Two collars in one bore clamp the side of a milling head's quill. The screw draws them together, and when slackened must force both off the quill again. An operator turns it from the front with a spanner, half a turn each time.

Distances run back from the head's seat in the front collar:
- The seat lies 12 mm deep in a 46 mm recess.
- A 21 mm hole runs through the front collar to 101 mm and opens into a 38 mm bore.
- Between the collars lies a spring, 30 mm inside. The quill's surface passes 20 mm from the screw's axis.
- The rear collar has an M20 thread from 173 to 207 mm. The housing's bore is closed at 207.5 mm.

Tightening torque is 35 N m. At a friction of 0.14 the effective lever is about 4.17 mm, so the pull is 35 / 0.00417 = 8.4 kN. Dry chips fall around the head. Quantity: 60 a year.

The screw must pull with 8.4 kN and also push the collars apart. In the thread the pull gives 8,400 N / 245 mm² = 34 N/mm², so M20 in 42CrMo4 has plenty in hand.

To release, the screw first drives the rear collar back to the closed end of the bore. It then moves forward itself, and a circlip in a 19 mm groove, just behind the front collar's hole, takes that collar along. Without the circlip, a collar that sticks to the quill would stay there while the screw comes out.

The 44 mm head spreads the pull over the collar's seat. In front of it a stub ends in a 14 mm square, which stands clear of the collar's face for the spanner. At 35 N m the square's shear stress is about 60 N/mm².

The shank ends 202 mm behind the seat, with 55 mm of thread, 29 of it engaged. Everything but the square is turned; the square is milled and chamfered, and the screw is blackened.

The model, in CadQuery:

```python
"""Clamp screw."""

import cadquery as cq

CIRCLIP = {20: (19, 1.2, 2.6), 25: (23.9, 1.2, 3), 30: (28.6, 1.5, 3.5), 48: (45.5, 1.75, 5), 65: (62, 2.5, 6.3)}  # DIN 471: groove, thickness, width
EDGE_BREAK = 0.5
CLAMP_SEAT = -137
CLAMP_HEAD = (44, 10)
CLAMP_STUB_D = 25
CLAMP_END = 70
CLAMP_SPRING = 72
CLAMP_THREAD = 20
CLAMP_CLIP_Z = CLAMP_SEAT + CLAMP_SPRING / 2 - 0.3  # on the screw, behind the front collar
CLAMP_SQUARE = (14, 16, 30)
CLAMP_TIP = CLAMP_SEAT - CLAMP_END + 5


def clamp_screw_blank():
    """Unscrewed, it pushes the rear collar to the end of the bore, and its circlip then draws the front collar off the quill."""
    groove, thickness, _ = CIRCLIP[CLAMP_THREAD]
    head_d, head_top = CLAMP_HEAD
    thread_r, groove_r, head_r, stub_r = CLAMP_THREAD / 2, groove / 2, head_d / 2, CLAMP_STUB_D / 2
    groove_start = CLAMP_CLIP_Z - thickness - 0.3
    edge = 1.5
    return (
        cq.Workplane("XZ")
        .polyline([
            (0, CLAMP_TIP),
            (thread_r - edge, CLAMP_TIP),
            (thread_r, CLAMP_TIP + edge),
            (thread_r, groove_start),
            (groove_r, groove_start),
            (groove_r, CLAMP_CLIP_Z),
            (thread_r, CLAMP_CLIP_Z),
            (thread_r, 0),
            (head_r - edge, 0),
            (head_r, edge),
            (head_r, head_top - edge),
            (head_r - edge, head_top),
            (stub_r, head_top),
            (stub_r, CLAMP_SQUARE[1]),
            (0, CLAMP_SQUARE[1]),
        ])
        .close()
        .revolve(360, (0, 0, 0), (0, 1, 0))
    )


across, start, end = CLAMP_SQUARE
square = (
    cq.Workplane("XY", origin=(0, 0, start))
    .rect(across, across)
    .extrude(end - start)
    .faces(">Z").edges().chamfer(EDGE_BREAK)
)
screw = clamp_screw_blank().faces(">Z").edges().chamfer(EDGE_BREAK).union(square)

result = screw
```
